A compass needle turns on the point of this part, and the less friction there is, the truer it settles. With the capsule's inner floor as datum, the pivot starts at the floor, is gripped by an acrylic boss up to 2.7 mm, and must bring its point to 6 mm; there it meets a sapphire vee of 90 degrees, R 0.1 at the bottom and 0.55 mm deep, inside a hub whose bore is 1.8 mm at its mouth, 2.3 mm below the point. The needle assembly weighs under 0.5 g and must tilt by 5 degrees on the point, in oil, from -20 to +50 °C; 100,000 a year are moulded into their bosses.

A fine point under sapphire must not flatten, so the pivot is 420 stainless steel, hardened to about 54 HRC. Being magnetic does no harm here, because it stands on the needle's own axis.

It is a plain 1 mm wire, 6 mm long. That puts 2.7 mm in the boss and leaves 3.3 mm standing. In the hub's mouth it has 0.4 mm of room a side, 2.3 mm below the point, so the needle can tilt by more than 9 degrees.

The end is one cone of 60 degrees, which clears the vee's flanks by 15 degrees a side. The point is polished to R 0.05, half the vee's own radius, so it touches only at the bottom. There is no groove or head: wire is cut, hardened, ground all round in one bevel and barrel-polished.

CAD program (FreeCAD, mm):

```python
"""Pivot."""

import FreeCAD as App
import Part
from FreeCAD import Vector
from math import cos, radians, sin, tan

pivot_d = 1
pivot_l = 6
pivot_slope = 60
pivot_tip = 0.05
pivot_apex = pivot_l + pivot_tip * (1 / cos(radians(pivot_slope)) - 1)
pivot_shank = pivot_apex - pivot_d / 2 * tan(radians(pivot_slope))

r = pivot_d / 2
tip_z = pivot_l - pivot_tip  # centre of the rounded tip
slope = radians(pivot_slope)

foot = Vector(0, 0, 0)
top = Vector(0, 0, pivot_l)
tangent = Vector(pivot_tip * sin(slope), 0, tip_z + pivot_tip * cos(slope))
middle = Vector(pivot_tip * sin(slope / 2), 0, tip_z + pivot_tip * cos(slope / 2))

sides = Part.makePolygon([top, foot, Vector(r, 0, 0), Vector(r, 0, pivot_shank), tangent])
tip = Part.Arc(tangent, middle, top).toShape()
profile = Part.Face(Part.Wire(sides.Edges + [tip]))

result = profile.revolve(Vector(0, 0, 0), Vector(0, 0, 1), 360)
Part.show(result)
```
